We need the flexing body of a vacuum pump's diaphragm, 3,000 a year, two per pump. Depths run from the middle of the gas face at mid-stroke.

A PTFE film 0.4 mm thick, which hardly stretches, covers the whole gas face and keeps the vapours off your part. Behind it lies a steel carrier 64 mm across, its front 3.6 mm deep and its rim 3 mm thick. A crank of 5 mm throw drives the carrier through a rigid rod, 102 mm long to the point about which it rocks, 1,400 times a minute.

The rim is clamped from radius 52 mm outward, with its gas face at depth 0. The gap for your part and the film is 2.6 mm, and 4.4 mm in a groove between radii 53.2 and 57.4 mm.

Up to 1 bar acts from either side, on an effective 5,650 mm². The chamber's roof will be cut to follow your face closely, because dead room costs vacuum. Rooms are at 5 to 40 °C.

The film can't stretch with the stroke, so the face needs slack. Between radii 30 and 51.5 mm it rises into a roll 3.4 mm high. The profile there measures about 23 mm, while a travel of 5 mm each way needs √(21.5² + 5²) = 22.1 mm.

Just beside dead centre the rod's rock lifts the face at radius 30 mm by about 0.2 mm. The face is therefore crowned and lies 0.25 mm lower there.

Only the film meets the vapours, so the rubber can be chloroprene, chosen for flexing. It is pressed and vulcanised between film and carrier, which bonds all three without a hole in the face. Rubber doesn't hold on bare PTFE or steel, so the film's back must be etched and the carrier coated with a bonding agent first.

Under vacuum the roll pulls forward on the carrier's edge with 0.1 × (5,650 − 3,217) = 243 N. A lip reaching 5 mm in behind the carrier's rim holds this along with the bond.

The web is 2.4 mm thick along the axis. Square to its face it is thinnest on the roll's outer flank, which is about 35° steep: 2.4 × cos 35° = 2.0 mm. At the edge a bead makes 5.2 mm with the film, and the 4.4 mm groove squeezes it by 0.8 mm.

CAD program (build123d, mm):

```python
"""Diaphragm."""

from build123d import *

CUT = Mode.SUBTRACT
LEAD_IN = 0.8
FILM_T, WEB_T, RIM_T = 0.4, 2.4, 4.8
ROLL = [(30, -0.25), (37, 1.1), (43.5, 3.4), (48, 1.8), (51.5, 0)]  # (r, z) of the face: crowned for the rod's rock, then a roll whose slack takes the stroke
DIAPHRAGM_D, BEAD_W = 112.6, 3
CARRIER_D, CARRIER_IN, CARRIER_T, CARRIER_L = 64, 3.6, 3, 13
LIP_W, LIP_T, HUB_END = 5, 1.5, (41.5, 1.2)  # the rubber wraps the carrier's rim, and tapers into the roll
STUD, STUD_L, STUD_RELIEF_D, STUD_RELIEF_W = 8, 14, 6.2, 2.5
CARRIER_BACK = [(CARRIER_D / 2, -CARRIER_IN - CARRIER_T), (CARRIER_D / 2 - LIP_W - 2, -CARRIER_IN - CARRIER_T), (8, -10), (8, -CARRIER_L)]
STUD_END = [(STUD / 2, 1 - CARRIER_L - STUD_L), (STUD / 2 - 1, -CARRIER_L - STUD_L)]


def turned(*profile):
    """A solid of revolution about z from (radius, z) corners."""
    with BuildPart() as solid:
        with BuildSketch(Plane.XZ):
            Polygon(*profile, align=None)
        revolve(axis=Axis.Z)
    return solid.part


def make_diaphragm_carrier():
    """Carrier, diaphragm and film share their origin, the middle of the wetted face."""
    relief = -CARRIER_L - STUD_RELIEF_W
    return turned((0, -CARRIER_IN), (CARRIER_D / 2 - LEAD_IN, -CARRIER_IN), (CARRIER_D / 2, -CARRIER_IN - LEAD_IN), *CARRIER_BACK,
                  (STUD_RELIEF_D / 2, -CARRIER_L), (STUD_RELIEF_D / 2, relief), (STUD / 2, relief), *STUD_END, (0, -CARRIER_L - STUD_L))


def layer(top, bottom):
    """What lies between two depths under the wetted face."""
    rim = DIAPHRAGM_D / 2
    with BuildPart() as solid:
        with BuildSketch(Plane.XZ):
            with BuildLine():
                for depth in (top, bottom):
                    roll = [(r, z - depth) for r, z in ROLL]
                    Spline((0, -depth), roll[0], tangents=[(1, 0), (1, 0)])
                    Spline(*roll, tangents=[(1, 0), (1, 0)])
                    Line(roll[-1], (rim, -depth))
                for r in (0, rim):
                    Line((r, -top), (r, -bottom))
            make_face()
        revolve(axis=Axis.Z)
    return solid.part


def diaphragm_form(top=FILM_T):
    """Drawn at mid-stroke, as moulded; in the pump its centre tilts with the rod."""
    rim, web, edge, back = DIAPHRAGM_D / 2, -FILM_T - WEB_T, CARRIER_D / 2, -CARRIER_IN - CARRIER_T
    with BuildPart() as form:
        add(layer(top, FILM_T + WEB_T))
        add(turned((0, -1.5), (edge + 2, -1.5), HUB_END, (edge + 2, back), (edge + LIP_T, back - LIP_T), (edge - LIP_W, back - LIP_T), (edge - LIP_W, back + 1), (0, back + 1)))
        add(turned((rim, web), (rim, -FILM_T - RIM_T), (rim - BEAD_W + 0.4, -FILM_T - RIM_T), (rim - BEAD_W, web)))
    return form.part


with BuildPart() as diaphragm:
    add(diaphragm_form())
    add(make_diaphragm_carrier(), mode=CUT)

result = diaphragm.part
```
